The rod carries the pull from a crosshead to the jaw case of a hand riveter, and lets spent mandrels out through its middle.

- Datum: the shoulder that the jaw case seats on.
- Jaw case, ahead: thread M12 x 1, 13 mm deep, countersunk to 12.4 mm.
- Crosshead: seats 68.8 mm behind the datum; thread M10 x 1, 13.5 mm deep, countersunk to 10.4 mm.
- Jaw spring: 9 mm outside and 7 mm inside, seated 11 mm ahead of the datum.
- Pusher: its 6.4 mm stem slides in the rod, reaching 14.1 to 19.9 mm behind the spring's seat. Its bore is 4.5 mm.
- Body: guide bore 14 mm, 30 mm long.
- Load and motion: 9,000 N in tension, 11.1 mm of travel, 50,000 pulls.
- Number: 10,000 a year.

A hollow rod in tension is weakest where its threads run out, so those two places set the bores.

At the front, a 6.5 mm socket takes the pusher's stem. The relief there is 10.6 mm across and sees 9,000 / 55 mm² = 163 MPa. At the rear the relief is only 8.6 mm across. The bore therefore narrows to 4.8 mm behind the socket, and the stress is 225 MPa; a 6.5 mm bore all through would make it 360 MPa. Mandrels still pass, since 4.8 mm is wider than the pusher's bore.

The socket is 20.5 mm deep, 0.6 mm more than the stem needs. Both reliefs have 0.8 mm corner radii against fatigue, and these stay inside the neighbours' countersinks.

The rod is turned from 42CrMo4 and drilled from both ends. It is ground to 13.95 mm to slide in the body, then blackened.

The part in FreeCAD (millimetres):

```python
"""Pull rod. It stands on its front tip at z = 0, rear end up; the brief's datum, the jaw case's shoulder, is at z = 11."""

import FreeCAD as App
import Part
from FreeCAD import Vector
from math import asin, cos, degrees, radians, sin, tan

HALF_LINK = 85
SPREAD = 77
EXTENDED = 29
FULCRUM_Y, LONG_ARM, SHORT_ARM, ARM_ANGLE = 25, 67.5, 14.5, 107.5
HEAD_FRONT = 10
CASE_THREAD = 12
HEAD_THREAD = 10
SLEEVE_FRONT = -127
NOSE_HEAD = 4
NOSE_BASE = 12
CHAMFER, EDGE_BREAK = 0.7, 0.3
ROD_D = 13.95
ROD_BORE, ROD_FRONT_L, ROD_REAR_L, ROD_RELIEF, RELIEF_R = 4.8, 11, 12, 2, 0.8
SOCKET_D, SOCKET_DEEP, DRILL_POINT = 6.5, 20.5, 140  # the pusher's stem slides in here
CASE_L = 36
MOUTH_D = 7.4
CONE = 12
JAW_TIP_R = 3


def sind(a): return sin(radians(a))


def cosd(a): return cos(radians(a))


def tand(a): return tan(radians(a))


def lever_angle(spread):
    return degrees(asin((HALF_LINK * sind(spread) - FULCRUM_Y) / LONG_ARM))


def drive_x(spread):
    return SHORT_ARM * cosd(lever_angle(spread) - ARM_ANGLE)


DRIVE_X = drive_x(SPREAD)
JAW_X = SLEEVE_FRONT - NOSE_HEAD + NOSE_BASE + DRIVE_X - drive_x(EXTENDED)
CASE_X = JAW_X + (MOUTH_D / 2 - JAW_TIP_R) / tand(CONE)
ROD_X = CASE_X + CASE_L - ROD_FRONT_L
ROD_L = DRIVE_X - HEAD_FRONT + ROD_REAR_L - ROD_X


def rod_end(thread, length):
    """A threaded spigot, from its tip to the shoulder."""
    root = thread / 2 - CHAMFER
    return [(root, 0), (thread / 2, CHAMFER), (thread / 2, length - ROD_RELIEF - CHAMFER), (root, length - ROD_RELIEF), (root, length),
            (ROD_D / 2 - EDGE_BREAK, length), (ROD_D / 2, length + EDGE_BREAK)]


point = (SOCKET_D - ROD_BORE) / 2 / tand(DRILL_POINT / 2)
front, rear = rod_end(CASE_THREAD, ROD_FRONT_L), [(r, ROD_L - z) for r, z in rod_end(HEAD_THREAD, ROD_REAR_L)]
section = [*front, *reversed(rear), (ROD_BORE / 2, ROD_L), (ROD_BORE / 2, SOCKET_DEEP + point), (SOCKET_D / 2, SOCKET_DEEP), (SOCKET_D / 2, 0)]
relief_corners = front[3:5] + rear[3:5]

profile = Part.makePolygon([Vector(r, 0, z) for r, z in section + section[:1]])
rod = Part.Face(profile).revolve(Vector(0, 0, 0), Vector(0, 0, 1), 360)
relief_edges = [
    e for e in rod.Edges
    if isinstance(e.Curve, Part.Circle)
    and any(abs(e.Curve.Radius - r) < 1e-3 and abs(e.Curve.Center.z - z) < 1e-3 for r, z in relief_corners)
]

result = rod.makeFillet(RELIEF_R, relief_edges)
Part.show(result)
```
